Two M5 air ports in the front of a gripper are not used when air comes through its mounting plate, and each then needs a plug. The port is threaded 8 mm deep in a flat, hard-coated aluminium face. A switch slot opens 6.25 mm from the port's axis, so nothing may reach that far. The plug holds 8 bar inside and keeps coolant out, and service staff remove it with a hexagon key to fit a hose. A thousand plugs a year cover the need.

A small, lightly loaded thread suits brass: C360 turns cleanly from bar, and nickel plating protects it from coolant. The seal is a 7 x 1 mm O-ring in a groove under the head, pressed on the flat face, so the thread need not seal.

The head is 12 mm across, which covers the ring and stays 0.25 mm short of the slot. It is 2.5 mm high, with a 3 mm socket 1.5 mm deep. The socket's floor, where the metal is already weakened, thus stays 1 mm from the thin neck under the head; a 2 mm head would leave only 0.5 mm.

The shank is 6.5 mm long and ends inside the 8 mm thread. Its thread relief is 3.9 mm across and runs right up to the head, 1.7 mm long.

The plug seals only because no collar is left there. The port's thread starts at the face and leaves only 4.13 mm between its crests, so a plain collar 5 mm across cannot enter it. Even a collar 0.5 mm long would stop the head 0.5 mm off the face, and the ring, which stands out 0.25 mm, would never touch it.

CAD program (FreeCAD, mm):

```python
"""Port plug."""

import math
import FreeCAD as App
import Part
from FreeCAD import Vector

DRILL_POINT = 140
LEAD = 0.3  # half the chamfer on the shank's end
PLAY = 0.03  # added to the socket's width, so that the key slips in
THIN_DEPTH = 0.75
PORT_THREAD = 5
PLUG_D, PLUG_HEAD, PLUG_EDGE = 12, 2.5, 0.4  # the head's height keeps the socket's floor away from the neck
PLUG_L, PLUG_NECK, PLUG_NECK_L = 6.5, 3.9, 1.7  # the neck runs up to the head, as the port's thread starts at its face
PLUG_RING_D, PLUG_RING_GROOVE = 9, 1.5  # the O-ring lies in the head's underside
PLUG_KEY, PLUG_KEY_DEPTH, PLUG_PILOT_DEPTH = 3, 1.5, 1.6  # socket for an ISO 2936 key


def point_length(d):
    return d / 2 / math.tan(math.radians(DRILL_POINT / 2))


def drilled(d, depth):
    hole = Part.makeCylinder(d / 2, depth, Vector(0, 0, -depth))
    point = Part.makeCone(0, d / 2, point_length(d), Vector(0, 0, -depth - point_length(d)))
    return hole.fuse(point)


def ring_section(inner, outer, middle, width):
    """The section of a ring or groove about Z."""
    low, high = middle - width / 2, middle + width / 2
    return Part.Face(Part.makePolygon([
        Vector(inner / 2, 0, low),
        Vector(outer / 2, 0, low),
        Vector(outer / 2, 0, high),
        Vector(inner / 2, 0, high),
        Vector(inner / 2, 0, low),
    ]))


def revolved(section):
    return section.revolve(Vector(0, 0, 0), Vector(0, 0, 1), 360)


head = Part.makeCylinder(PLUG_D / 2, PLUG_HEAD)
head = head.makeChamfer(PLUG_EDGE, [e for e in head.Edges if e.CenterOfMass.z > PLUG_HEAD - 0.01])
shank = Part.makeCylinder(PORT_THREAD / 2, PLUG_L, Vector(0, 0, -PLUG_L))
shank = shank.makeChamfer(2 * LEAD, [e for e in shank.Edges if e.CenterOfMass.z < -PLUG_L + 0.01])
plug = head.fuse(shank)
plug = plug.cut(revolved(ring_section(PLUG_NECK, PLUG_D, -PLUG_NECK_L / 2, PLUG_NECK_L)))
plug = plug.cut(revolved(ring_section(PLUG_RING_D - 2 * PLUG_RING_GROOVE, PLUG_RING_D, THIN_DEPTH / 2, THIN_DEPTH)))
plug = plug.cut(drilled(PLUG_KEY, PLUG_PILOT_DEPTH).translated(Vector(0, 0, PLUG_HEAD)))

corner = (PLUG_KEY + PLAY) / 2 / math.cos(math.radians(30))
points = [
    Vector(corner * math.cos(math.radians(60 * i)), corner * math.sin(math.radians(60 * i)), PLUG_HEAD)
    for i in range(6)
]
socket = Part.Face(Part.makePolygon(points + points[:1])).extrude(Vector(0, 0, -PLUG_KEY_DEPTH))
plug = plug.cut(socket)

result = plug.removeSplitter()
Part.show(result)
```
